Please design the closure of a 153 mm vacuum port; 300 a year. Origin: port axis and sealing face, valve shut, x towards the closed end.

The seat is a flat ring, 154 to 176 mm in diameter, 0.05 mm away when shut. The replaceable seal must never slide on it. Open, the gate's centre is 164 mm off the axis and the bore must be clear. Rails stand at y ±88.8.

Four links, 4.76 mm thick with 4 mm end radii, hold it on 5 mm pins at x ±27, y ±74, z 8.5. They lean 5° towards -x when shut and 36° when folded, with the gate lifted 2.6 mm and its back resting on a carriage at z 15.3. The front pins carry 8 mm stop wheels between y 80.6 and 87.1, either side. Two 9 mm springs push at x -85, y ±6, z 7.

One bar and the seal push it off the seat with 4.1 kN. It is baked at 150 °C in high vacuum.

The open position limits the diameter: at 174 mm the rim clears the bore by 0.5 mm. An O-ring of 3.53 mm cord fits between bore and rim on a 162 mm circle. Its dovetail is 2.6 mm deep, so the shut gate squeezes the cord 25%. The 3.1 mm mouth keeps the ring in while the gate slides. A 6.8 mm hole lets the cutter in and vents the groove.

The disc is 304, turned first, then milled. The link pockets are 8.6 mm deep and pass over the groove, where 1.5 mm of metal remains in the 12.7 mm thickness. They reach further towards -x, where the links fold. Half the load acts 43 mm from the middle and its links 74 mm: 2.05 kN x 31 mm = 64 N m, or 6 x 64,000/(174 x 11.9²) = 16 MPa.

Flats at y ±80.5 make room for the stop wheels but leave a round rim 4.1 mm thick for the seal. The pin holes are reamed to 4.98 mm for a press fit, and 1.5 mm holes vent their ends. Shallow seats hold the springs.

The part in build123d (millimetres):

```python
"""Gate. Its sealing face is z = 0."""

from math import radians, tan
from build123d import *

TIGHT = 0.02
GATE_D, GATE_T, GATE_RECESS, RECESS_DEPTH = 174, 12.7, 132, 0.8
RING_D = 162
DOVETAIL_W = 6.35
DOVETAIL_MOUTH = 3.1
DOVETAIL_DEPTH = 2.6
DOVETAIL_ANGLE = 55
ENTRY_D = 6.8
LINK_X, LINK_Y, LINK_SLOT, PIN_D = 27, 74, 5.1, 5
GATE_PIN_Z, GATE_PIN_L, GATE_FLAT, POCKET_DEPTH, POCKET_L, POCKET_SHIFT = 8.5, 16, 80.5, 8.6, 17, -2
SEAT_D, SEAT_Z, SEAT_X, SEATS = 9.4, 7, GATE_D / 2 - 2, (6, -6)  # the springs' seats
LINKS = [(i * LINK_X, j) for i in (1, -1) for j in (1, -1)]
VENT_D, VENT_Y = 1.5, GATE_FLAT - GATE_PIN_L - 1.5
ON, UNDER = (Align.CENTER, Align.CENTER, Align.MIN), (Align.CENTER, Align.CENTER, Align.MAX)
UP = (-90, 0, 0)
DOWN = (90, 0, 0)
BACK = (0, -90, 0)


def section(outside, inside=None):
    """The half section of a turned piece."""
    inside = inside or [(0, outside[0][1]), (0, outside[-1][1])]
    with BuildSketch(Plane.XZ) as sketch:
        with BuildLine():
            Polyline([(d / 2, z) for d, z in outside + inside[::-1]], close=True)
        make_face()
    return sketch.sketch


def bore(d, depth):
    Cylinder(d / 2, depth, align=UNDER, mode=Mode.SUBTRACT)


with BuildPart() as part:
    Cylinder(GATE_D / 2, GATE_T, align=ON)
    throat = DOVETAIL_DEPTH - (DOVETAIL_W - DOVETAIL_MOUTH) / 2 * tan(radians(DOVETAIL_ANGLE))
    flank = [(DOVETAIL_MOUTH, 0), (DOVETAIL_MOUTH, throat), (DOVETAIL_W, DOVETAIL_DEPTH)]
    revolve(section(*[[(RING_D + i * w, z) for w, z in flank] for i in (1, -1)]), mode=Mode.SUBTRACT)
    with Locations((0, RING_D / 2, DOVETAIL_DEPTH)):
        bore(ENTRY_D, DOVETAIL_DEPTH)  # lets the cutter in and vents the groove
    with BuildSketch(Plane.XY.offset(GATE_T)):
        with Locations([(x + POCKET_SHIFT, j * LINK_Y) for x, j in LINKS]):
            SlotOverall(POCKET_L, LINK_SLOT)
        with GridLocations(0, 2 * GATE_FLAT + 10, 1, 2):
            Rectangle(GATE_D, 10)
    extrude(amount=-POCKET_DEPTH, mode=Mode.SUBTRACT)
    with Locations((0, 0, GATE_T)):
        bore(GATE_RECESS, RECESS_DEPTH)
        with Locations([(x, j * VENT_Y) for x, j in LINKS]):
            bore(VENT_D, GATE_T - GATE_PIN_Z)
    with Locations([Location((x, j * GATE_FLAT, GATE_PIN_Z), UP if j > 0 else DOWN) for x, j in LINKS]):
        bore(PIN_D - TIGHT, GATE_PIN_L + 2)
    with Locations([Location((-GATE_D / 2, y, SEAT_Z), BACK) for y in SEATS]):
        bore(SEAT_D, GATE_D / 2 - SEAT_X)

result = part.part
```
